A 12 kg camera stands on this plate, which sticks out from the arm of a tilting head. Datum: the camera's seat, and the arm's face; x outward.

- Arm: M5 screws at y ±6 and ±22, 4 mm dowels at ±14, 5 mm under the seat.
- Camera centreline: x 81. Two 3/8-16 screws must slide along y in one slot, their centres within ±32 mm (50 mm of travel each), stay captive when loose and then lie below the seat. Each has a 14 mm head, a waist 7.3 across and 9.5 long, then thread to 15 under the head; tight, it stands 5 mm into the camera.
- Smaller cameras use 1/4-20 screws.
- A slide underneath keeps the heads in: M5 screws at x 22, y ±12 and ±36; x 112, y ±31.
- Lens-motor brackets: M5 in both side edges, 20, 40 and 100 apart about x 83.
- Any tilt angle; careless crews; low mass.
- 200 a year.

The screws' own lengths fix the thickness: 15 mm under the head, less 5 in the camera, leaves 10. I mill it from 6061-T6 plate, 138 x 100 mm, and anodise it.

The main slot is stepped. Below, a 4 mm ledge with a 7.5 mm gap passes only the waist; above, 9.7 mm takes the thread. A loose screw drops 5.5 mm, rests its thread on the ledge and ends 0.5 mm under the seat. The screws enter through a keyhole at y 38, beyond the 32 mm that the slide lets them travel. A plain 7 mm slot at x 104 serves 1/4-20 screws.

At the arm the camera's 118 N x 0.081 m = 9.6 N m, over about 4 mm, puts 0.6 kN on each M5, in threads 15 mm deep. A pocket underneath, 30 x 70 and 7 deep, saves mass; near its inner end, where two edge threads also cut in, 5.7 N m over about 570 mm³ gives 10 MPa.

The model, in CadQuery:

```python
"""Platform. The camera's seat is z = 0 and the arm's face x = 0; x runs toward the arm, so the brief's x is negative here."""

import cadquery as cq

RIGHT = (1, 0, 0)
PITCH = {5: 0.8}  # metric coarse
TAP_DRILL = {5: 4.2}
EDGE = 0.5  # chamfer on edges and lead-ins


def paired(*points):
    """Each point and its mirror image across y = 0."""
    return [(x, side * y) for x, y in points for side in (-1, 1)]


PLATE_T = 10  # the platform's thickness
DOWEL_HOLE = 5.5
DOWEL_PRESS = 3.98
POCKET_DEPTH = 7
FOOT_W = 100
ARM_BOLTS = (-22, -6, 6, 22)
ARM_DOWELS = (-14, 14)
PLATFORM_L, CAMERA_X = 138, -81
QUARTER_SLOT = (-104, 7, 40)  # the second slot takes 1/4-20 screws
PLATFORM_POCKET = (-46, 30, 70)
SLIDE_POCKET = (-83, 76, 78)
GROOVES = (-36, -12, 12, 36)
SLIDE_BOLTS = [(-22, y) for y in GROOVES] + paired((-112, 31))
CAMERA_HEAD = (14, 5)
LEDGE_T = 4
WAIST_SLOT_W = 7.5
THREAD_SLOT_W = 9.7
CAMERA_TRAVEL = (SLIDE_POCKET[2] - CAMERA_HEAD[0]) / 2
KEYHOLE_Y = CAMERA_TRAVEL + 6  # the screws enter the platform here; the slide then keeps their heads from it


def drill(body, mouths, facing, d, depth, core, drill_depth):
    """Cuts equal blind holes, each ending in the drill's point."""
    cutter = (
        cq.Workplane("XZ")
        .polyline([
            (0, 0),
            (d / 2, 0),
            (d / 2, -depth),
            (core / 2, -depth),
            (core / 2, -drill_depth),
            (0, -drill_depth - 0.18 * core),
        ])
        .close()
        .revolve(360, (0, 0, 0), (0, 1, 0))
        .val()
    )
    for mouth in mouths:
        seat = cq.Plane(origin=mouth, xDir=(0, 0, 1), normal=facing)
        body = body.cut(cq.Workplane(obj=cutter.moved(seat.location)))
    return body


def tap(body, mouths, facing, d, depth):
    return drill(body, mouths, facing, d, depth, TAP_DRILL[d], depth + 2 * PITCH[d])


def ream(body, mouths, facing, d, depth):
    return drill(body, mouths, facing, d, depth, round(d - 0.2, 1), depth + 0.7)


platform = (
    cq.Workplane("XY")
    .center(-PLATFORM_L / 2, 0)
    .rect(PLATFORM_L, FOOT_W)
    .extrude(-PLATE_T)
    .edges("|Z and <X")
    .fillet(1)
    .faces("|Z")
    .edges()
    .chamfer(EDGE)
)

# Lets the camera slide fore and aft until it balances.
camera_slot = (CAMERA_X, (KEYHOLE_Y - CAMERA_TRAVEL) / 2)
camera_slot_l = KEYHOLE_Y + CAMERA_TRAVEL
quarter_x, quarter_w, quarter_travel = QUARTER_SLOT

platform = (
    platform.faces(">Z")
    .workplane(origin=(0, 0, 0))
    .pushPoints([camera_slot])
    .slot2D(camera_slot_l + THREAD_SLOT_W, THREAD_SLOT_W, 90)
    .cutBlind(LEDGE_T - PLATE_T)
    .pushPoints([camera_slot])
    .slot2D(camera_slot_l + WAIST_SLOT_W, WAIST_SLOT_W, 90)
    .cutBlind(-PLATE_T)
    .pushPoints([(CAMERA_X, KEYHOLE_Y)])
    .circle(THREAD_SLOT_W / 2)
    .cutBlind(-PLATE_T)
    .pushPoints([(quarter_x, 0)])
    .slot2D(quarter_travel + quarter_w, quarter_w, 90)
    .cutBlind(-PLATE_T)
    .pushPoints(SLIDE_BOLTS)
    .circle(5 / 2)
    .cutBlind(-PLATE_T)
)

platform_pocket = (
    cq.Workplane("XY", origin=(PLATFORM_POCKET[0], 0, -PLATE_T))
    .rect(*PLATFORM_POCKET[1:])
    .extrude(POCKET_DEPTH)
    .edges("|Z")
    .fillet(6)
)
platform = platform.cut(platform_pocket)

for y in (-1, 1):
    edge_threads = [(-83 + side * x, y * FOOT_W / 2, -PLATE_T / 2) for x in (10, 20, 50) for side in (-1, 1)]
    platform = tap(platform, edge_threads, (0, y, 0), 5, 8)
platform = tap(platform, [(0, y, -PLATE_T / 2) for y in ARM_BOLTS], RIGHT, 5, 15)
platform = ream(platform, [(0, y, -PLATE_T / 2) for y in ARM_DOWELS], RIGHT, DOWEL_PRESS, DOWEL_HOLE)

result = platform
```
